A battery holder with four AA cells, about 105 g in all, is held down in a small robot by two M2 screws that must come out from above while nobody can reach underneath, and this plate keeps their nuts in place. From the body's centre, the screws are 7.5 mm left and right and 5 mm forward, with lock nuts 4 mm across flats and 2.2 mm high; a 3 mm deck lies on top of the plate, and two 3 mm thick uprights centred 10.5 mm left and right pass tenons 6 mm wide through both, 12 mm in front and behind. A screwdriver's path to other screws begins 13.6 mm either side of the centre; the robot is used indoors and 300 are built a year.

The nuts must not turn or drop when the screws are driven from above. Hexagonal pockets 4 mm across flats hold them by their sides, and glue keeps them in.

Laser-cut 3 mm birch plywood allows only through-cuts, which is enough here: the deck above closes each pocket, and the 2.2 mm nut lies within the plate's thickness. The deck also takes the clamping force, so the plate carries only the turning of the nuts and a share of the 1 N or so if the robot is held upside down.

The plate is 24 × 36 mm. At 12 mm from the centre its sides stay 1.6 mm clear of the driver's path. The tenons enter open notches in those sides, 6.2 mm long for glue. The thinnest wood, between a pocket and the nearest notch, is 1.9 mm.

CAD program (CadQuery, mm):

```python
"""Nut plate."""

import math

import cadquery as cq


def row(count, pitch, middle=0.0):
    """Evenly spaced places about a middle."""
    return [middle + (k - (count - 1) / 2) * pitch for k in range(count)]


def both(distance):
    return [-distance, distance]


T = 3  # birch plywood
PLAY = 0.2  # notches and mortises are this much wider than their fingers, for the glue
FINGER = 6
DECK = (24, 36)
DECK_FINGERS = both(12)
BEARER_X = DECK[0] / 2 - T / 2
M2_FLATS = 4
AA_X = row(4, 15)
HOLDER_SCREWS = AA_X[1:3]
HOLDER_Y = -5  # forward of the middle; the robot's front is at -y


def grid(xs, ys):
    return [(x, y) for x in xs for y in ys]


plate = (
    cq.Workplane("XY")
    .box(*DECK, T, centered=(True, True, False))
    .pushPoints(grid(both(BEARER_X), DECK_FINGERS))
    .rect(T, FINGER + PLAY)
    .cutBlind(T)
    .pushPoints(grid(HOLDER_SCREWS, [HOLDER_Y]))
    .polygon(6, M2_FLATS / math.cos(math.pi / 6))  # the nuts are pushed in with glue, so the holder comes off from above
    .cutBlind(T)
)

result = plate
```
